So that a breaker's controls stay connected while its body moves from service to test, the control plug rides on a sprung carrier that slides 32.5 mm on two 8 mm pins; 2,000 are needed a year. From the left pin, in mm to the right and up: the other pin is at 149/0; the plug is held from behind by M3 screws at 15/5 and 115/5, and its skirt, 75.4 x 10.5, passes through to the front, centred at 65/3.35. Springs 25 mm across round the pins press on the front with up to 85 N each. Wire bundles of 5, 8 and 9.5 mm run sideways along the front, 17 below the pins, and must be held at 63, 91 and 117. Side walls stand at -18.5 and 184.5, and a beam passes 18.5 above the pins.

It is a flat carrier with holes and one stiffening edge: 2 mm DC01, laser-cut and bent, zinc plated.

The springs push at the pins and the plug resists at its screws, up to 34 mm further in. A flat strip of this height would see over 100 MPa and bow, so the upper edge turns forward into a 16 mm flange, which ends 17 mm above the pins, under the beam.

The pin holes are 8.2 mm, loose enough to slide without jamming over a 149 mm spacing. The width, 198 mm, leaves 2.5 mm to each side wall. The plug's screws are tapped straight into the sheet. The window is 76 x 11.1 mm, 0.3 mm round the skirt, which so keeps the wires off the cut edges.

Below, an apron hangs to 22 mm under the pins, with three slots for cable ties. Between slot and edge remain 10 mm, room for the 9.5 mm bundle. The wires are tied there, so their movement doesn't reach the plug's contacts.

The model, in CadQuery:

```python
"""Plug carrier. The plug's wires are tied along its apron, so that they do not flex at their crimps.

x runs to the right, y to the rear and z up; the left pin's axis is at x = -103, z = 399.
"""

import math
import cadquery as cq


def polar(centre, radius, angle):
    return (centre[0] + radius * math.cos(math.radians(angle)), centre[1] + radius * math.sin(math.radians(angle)))


SIDES = (-1, 1)
BRIDGE_X = (-124, 84)
PLUG_PINS = [(-103, 399), (46, 399)]
PLUG_X = -38
PLUG_Z = 404
PLUG_Y = 28
PLUG_SCREWS = [(PLUG_X + s * 50, PLUG_Z) for s in SIDES]
BRACKET_T = 2
PLUG_WINDOW = ((PLUG_X - 38, PLUG_X + 38), (396.8, 407.9), 2)
TIE_SLOT = (5, 3)
CARRIER_TIES, CARRIER_TIE_Z, CARRIER_APRON = (-40, -12, 14), 382, ((-50, 22), 377)

wide, ((first, last), hem) = (BRIDGE_X[0] + 5, BRIDGE_X[1] - 5), CARRIER_APRON
bend = (PLUG_Y - 2 * BRACKET_T, 416 - 2 * BRACKET_T)  # centre of the bend, in y and z
rear = cq.Workplane("XZ", origin=(0, PLUG_Y, 0))

# Upright web with its apron, pin holes and screw holes
web = (
    rear
    .polyline([
        (wide[0], 387), (first, 387), (first, hem), (last, hem),
        (last, 387), (wide[1], 387), (wide[1], bend[1]), (wide[0], bend[1]),
    ])
    .close()
    .extrude(BRACKET_T)
    .edges("|Y").filter(lambda e: abs(e.Center().z - 387) < 0.01).fillet(2)
    .edges("|Y").edges("<Z").fillet(3)
    .pushPoints(PLUG_PINS).circle(8.2 / 2).cutBlind(BRACKET_T)
    .pushPoints(PLUG_SCREWS).circle(3 / 2).cutBlind(BRACKET_T)
)

# Top flange and the bend that joins it to the web
flange = (
    cq.Workplane("YZ", origin=(wide[0], 0, 0))
    .moveTo(12, 416)
    .lineTo(bend[0], 416)
    .threePointArc(polar(bend, 2 * BRACKET_T, 45), (PLUG_Y, bend[1]))
    .lineTo(PLUG_Y - BRACKET_T, bend[1])
    .threePointArc(polar(bend, BRACKET_T, 45), (bend[0], 416 - BRACKET_T))
    .lineTo(12, 416 - BRACKET_T)
    .close()
    .extrude(wide[1] - wide[0])
)

(left, right), (bottom, top), corner = PLUG_WINDOW
window = (
    rear
    .center((left + right) / 2, (bottom + top) / 2)
    .rect(right - left, top - bottom)
    .extrude(BRACKET_T)
    .edges("|Y").fillet(corner)
)

# Slots for cable ties 3.6 wide
tie_slots = (
    cq.Workplane("XZ", origin=(0, PLUG_Y, 0))
    .pushPoints([(x, 2 * CARRIER_TIE_Z - hem + TIE_SLOT[1] / 2) for x in CARRIER_TIES])
    .rect(*TIE_SLOT)
    .extrude(BRACKET_T)
    .edges("|Y").fillet(1)
)

result = web.union(flange).cut(window).cut(tie_slots)
```
